We need the beam that joins front and rear post halfway up each side of a welded cabinet. Datum: its mid-length, the cabinet's outer face and the beam's underside. The beam is 104 high.

- The posts stand 1,110 apart. They are hollow inwards to 1,146 between their liners.
- Two equipment uprights meet it 35 inside the outer face, at 237 to the rear and 500 to the front. Together they bring 2.6 kN, half each.
- A side panel lies below and another above. Each has a latch at mid-length, its axis 37.7 from the beam. The latch's cam is 2.5 thick, 14 wide and 46 long, lies 19.5 inside the outer face and swings a quarter turn into the beam. It must pull the panel home.
- Two stop strips, 2.66 thick, pass vertically through at 270 each way, from 16.3 to 35 inside.
- Each panel's earth lead needs an M5 stud, 27 inside and 100 from the middle.

600 a year, indoors.

A channel open to the inside gives the posts a flush web and the uprights two flanges to weld to. It is laser-cut from 2.66 mm S235, folded, and coated with the frame. The flanges are 35 mm deep and run 18 mm into each post, which gives more weld length than a butt joint at the web.

Both flanges carry the same cam slot. It is 6 mm wide where the cam enters and narrows to 3.1 mm over the middle 14 mm, so the turning cam is drawn to its place with 0.6 mm of play. It widens both ways, so a cam can come from either side.

The stops pass through open notches 2.96 mm wide. The rear notch is the weakest section, with 16.3 mm of flange left. Half the load at each upright gives about 280 N·m there, or 34 MPa. Two 5 mm holes take the pressed earth studs, one in each flange.

CAD program (OpenSCAD, mm):

```openscad
// Middle beam.

$fn = 96;

FRAME_T = 2.66;
LINER_T = 1.52;
DEPTH = 1200;
POST_D = 45;
GROOVE_D = 25.4;
BEAM_W = 35;
MIDDLE_H = 104;
PANEL_RIM = 16;
HOOK_IN = 19.5;
STOP_IN = PANEL_RIM + 0.3;
STOP_Y = [-270, 270];
CAM_SLOT = [[7, 3.1], [20, 6], [38, 6]];  // [distance from the middle, width]: it draws the panel home
BOND_Y = 100;
BOND_D = 5;
BOND_IN = [8.5, 27];
LINER_Y = GROOVE_D + LINER_T;
eps = 0.01;

// A rectangle with its two +x corners rounded.
module rounded(width, height, r) {
    hull() {
        square([width - r, height]);
        for (y = [r, height - r])
            translate([width - r, y]) circle(r);
    }
}

module channel_profile(height) {
    t = FRAME_T;
    difference() {
        translate([-BEAM_W, 0]) rounded(BEAM_W, height, 2 * t);
        translate([-BEAM_W - eps, t]) rounded(BEAM_W - t + eps, height - 2 * t, t);
    }
}

// A channel between two posts; its flanges run on into the posts, up to the groove liners.
module beam(height) {
    length = DEPTH - 2 * POST_D;
    rotate([90, 0, 0]) {
        linear_extrude(length, center = true) channel_profile(height);
        linear_extrude(DEPTH - 2 * LINER_Y, center = true)
            intersection() {
                channel_profile(height);
                translate([-BEAM_W - eps, -eps])
                    square([BEAM_W - 3 * FRAME_T + eps, height + 2 * eps]);
            }
    }
}

// for the latches' cams
module cam_slot() {
    edge = concat(
        [for (i = [len(CAM_SLOT) - 1 : -1 : 0]) [CAM_SLOT[i][1] / 2, -CAM_SLOT[i][0]]],
        [for (c = CAM_SLOT) [c[1] / 2, c[0]]]
    );
    translate([-HOOK_IN, 0, -eps])
        linear_extrude(MIDDLE_H + 2 * eps)
            polygon([for (side = [1, -1], p = edge) side * p]);
}

module stud_hole() {
    translate([0, 0, -eps]) cylinder(d = BOND_D, h = FRAME_T + 2 * eps);
}

module stops() {
    for (y = STOP_Y)
        translate([-BEAM_W - eps, y - (FRAME_T + 0.3) / 2, -eps])
            cube([BEAM_W - STOP_IN + eps, FRAME_T + 0.3, MIDDLE_H + 2 * eps]);
}

difference() {
    beam(MIDDLE_H);
    cam_slot();
    translate([-BOND_IN[1], BOND_Y, 0]) stud_hole();
    translate([-BOND_IN[1], -BOND_Y, MIDDLE_H - FRAME_T]) stud_hole();
    stops();
}
```
